Three of these jaws carry the fingers of an air gripper, 1,800 a year. Take the finger face and the inner finger screw as datum, with x outward. Fingers use two M3 screws at x = 0 and 12 with 5 mm sleeves, 2.5 deep, and load the jaw with 500 N along its depth and 25 N m. The jaw slides 4 mm in an aluminium guide, 10.2 wide with its floor at depth 13, with three grooves a side at depths 4, 7 and 10, each 0.7 high at the root, 14.8 over the roots, with 16° flanks. A steel hook, 6 wide and 2.56 thick on a 3.4 web, leans outward at 30°, its outer face at x = -7.8 at depth 2.2; it spans depths 2.3 to 8.6 open and 9.3 to 15.6 shut, and pulls with 713 N. Shut, a fixed plate covers depths 0.5 to 2 inside x = -4, and the hub lies at -11.8, with R1.25 fillets where the web meets it; open, the rim lies at 15.3.

Sliding under load against both a hook and a hard-coated guide calls for a hard skin on a tough core. So the jaw is 16MnCr5: milled, its ribs broached, then case-hardened, ground and lapped.

The body is 10 wide and runs clear. Only the ribs bear, 14.76 over their tips, with 0.01 play at each flank. The jaw is 26.6 long, nearly all the room there is, because flank pressure falls with the square of length: about 16 MPa at 25 N m.

The inner end drops to depth 2.2 to pass under the plate. Its slanted T-slot is 7 by 2.6 with a 4 mm neck, so the hook bears on 1 mm of lip each side. Shut, only 3.5 mm of depth is engaged, and 713 N on 8.1 mm² gives 88 MPa. Corners of R0.5 ease the stress in the slot, and lead-ins at its mouth help the hook find it.

CAD program (CadQuery, mm):

```python
"""Base jaw. Origin in the finger face, on the inner seat; x points outward."""

from math import radians, tan
import cadquery as cq

LEAD = 0.3  # lead-in of fits
WEDGE_ANGLE = 30  # from the main axis
SLOPE = tan(radians(WEDGE_ANGLE))
GUIDE_ROOT_W = 14.8
RIB_Z, RIB_PITCH, RIBS = 4, 3, 3
RIB_LEVELS = [RIB_Z + k * RIB_PITCH for k in range(RIBS)]
GROOVE_ROOT_H, FLANK_ANGLE = 0.7, 16
FLANK_PLAY, TIP_PLAY = 0.01, 0.02  # at each flank and tip of a rib; the jaw's body and underside run clear
SEAT_PITCH = 12
SEAT_D, SEAT_H = 5, 2.5  # 5 H7 for the fingers' centring sleeves
FINGER_THREAD, FINGER_CORE_D, FINGER_THREAD_Z, FINGER_DRILL_Z = 3, 2.5, 8.5, 10
JAW_W, JAW_H, JAW_CHAMFER = 10, 12.8, 0.35
JAW_RIB_W = GUIDE_ROOT_W - 2 * TIP_PLAY
PAD_X, JAW_END_X = -3.4, 15.3
JAW_NOSE_X, JAW_NOSE_Z = -11.3, 2.2  # the nose passes under the top plate
RIB_LEAD = 0.5  # leads the ribs into their grooves
SLOT_X, SLOT_W, SLOT_T, SLOT_CORNER, NECK_W = -7.8, 7, 2.6, 0.5, 4  # slanted T-slot; x of its outer face at depth JAW_NOSE_Z
SLOT_LEAD, NECK_LEAD = 0.8, 0.4  # at the slot's mouth
LIP_CHAMFER = 0.5  # the lips' inner ends clear the fillets of the wedge's web when the jaws are shut
HOOK_W = 6
DRILL_POINT = tan(radians(20))  # height of a 140 degree point for each mm of radius


def hole(*steps, mouth=0.0):
    """The room of a hole along +z: (diameter, depth) steps, a chamfered mouth and the drill's point."""
    profile, top = [(0, 0), (steps[0][0] / 2 + mouth, 0)], mouth
    for diameter, depth in steps:
        profile += [(diameter / 2, top), (diameter / 2, depth)]
        top = depth
    profile.append((0, top + steps[-1][0] / 2 * DRILL_POINT))
    return cq.Workplane("XZ").polyline(profile).close().revolve(360, (0, 0), (0, 1))


def mirrored(half):
    """A whole outline from its half on the positive side."""
    return half + [(-across, z) for across, z in reversed(half)]


def ribs(root_w, tip_w, play):
    """One side of the multi-tooth section as (across, z) corners."""
    def half_height(width):
        return GROOVE_ROOT_H / 2 - play + (GUIDE_ROOT_W - width) / 2 * tan(radians(FLANK_ANGLE))
    corners = ((root_w, -1), (tip_w, -1), (tip_w, 1), (root_w, 1))
    return [(width / 2, z + side * half_height(width)) for z in RIB_LEVELS for width, side in corners]


def slanted(radius, z):
    """A plane square to a hook's slope, on its outer face; its y axis points inward."""
    return cq.Plane(origin=(radius, 0, z), xDir=(0, 1, 0), normal=(SLOPE, 0, 1))


# Ribbed bar
jaw = (
    cq.Workplane("YZ", origin=(JAW_NOSE_X, 0, 0))
    .polyline(mirrored([(JAW_W / 2, 0), *ribs(JAW_W, JAW_RIB_W, FLANK_PLAY), (JAW_W / 2, JAW_H)]))
    .close()
    .extrude(JAW_END_X - JAW_NOSE_X)
)

# Lowered nose, and the finger pad's chamfer
nose = cq.Workplane("XY", origin=(JAW_NOSE_X, 0, 0)).box(
    PAD_X - JAW_NOSE_X, JAW_W, JAW_NOSE_Z, centered=(False, True, False)
)
jaw = jaw.cut(nose).faces("<Z").edges().chamfer(JAW_CHAMFER)

# Lead-ins on the inner ends of the ribs
jaw = jaw.cut(
    cq.Workplane("XY")
    .pushPoints([(JAW_NOSE_X, JAW_RIB_W / 2), (JAW_NOSE_X, -JAW_RIB_W / 2)])
    .polygon(4, 2 * RIB_LEAD)
    .extrude(JAW_H)
)

# Slanted T-slot for the wedge's hook
slope = slanted(SLOT_X, JAW_NOSE_Z)
slot = (
    cq.Workplane(slope)
    .box(SLOT_W, SLOT_T, 4 * JAW_H, centered=(True, False, True))
    .edges(cq.selectors.ParallelDirSelector(slope.zDir))
    .fillet(SLOT_CORNER)
)
neck = cq.Workplane(slope).box(NECK_W, JAW_H, 4 * JAW_H, centered=(True, False, True))
jaw = jaw.cut(slot).cut(neck)

# Lead-ins at its mouth: on the outer face, and on the lips
depth = SLOT_LEAD / (1 + SLOPE)
jaw = jaw.cut(
    cq.Workplane("XZ", origin=(SLOT_X, HOOK_W / 2, JAW_NOSE_Z)).polygon(4, 2 * SLOT_LEAD).extrude(HOOK_W)
)
for side in (1, -1):
    corner = cq.Vector(SLOT_X + SLOT_LEAD - depth, side * HOOK_W / 2, JAW_NOSE_Z)
    jaw = jaw.cut(cq.Workplane(obj=cq.Solid.makeCone(depth, 0, depth, pnt=corner)))
jaw = jaw.cut(
    cq.Workplane("YZ", origin=(JAW_NOSE_X, 0, JAW_NOSE_Z)).polygon(4, NECK_W + 2 * NECK_LEAD).extrude(SLOT_T)
)

# Chamfers on the lips' inner ends
jaw = jaw.cut(
    cq.Workplane("XY", origin=(JAW_NOSE_X, 0, 0)).polygon(4, NECK_W + 2 * LIP_CHAMFER).extrude(JAW_H)
)

# Finger seats
seat = hole((SEAT_D, SEAT_H), (FINGER_THREAD, FINGER_THREAD_Z), (FINGER_CORE_D, FINGER_DRILL_Z), mouth=LEAD)
jaw = jaw.cut(seat).cut(seat.translate((SEAT_PITCH, 0, 0)))

result = jaw
```
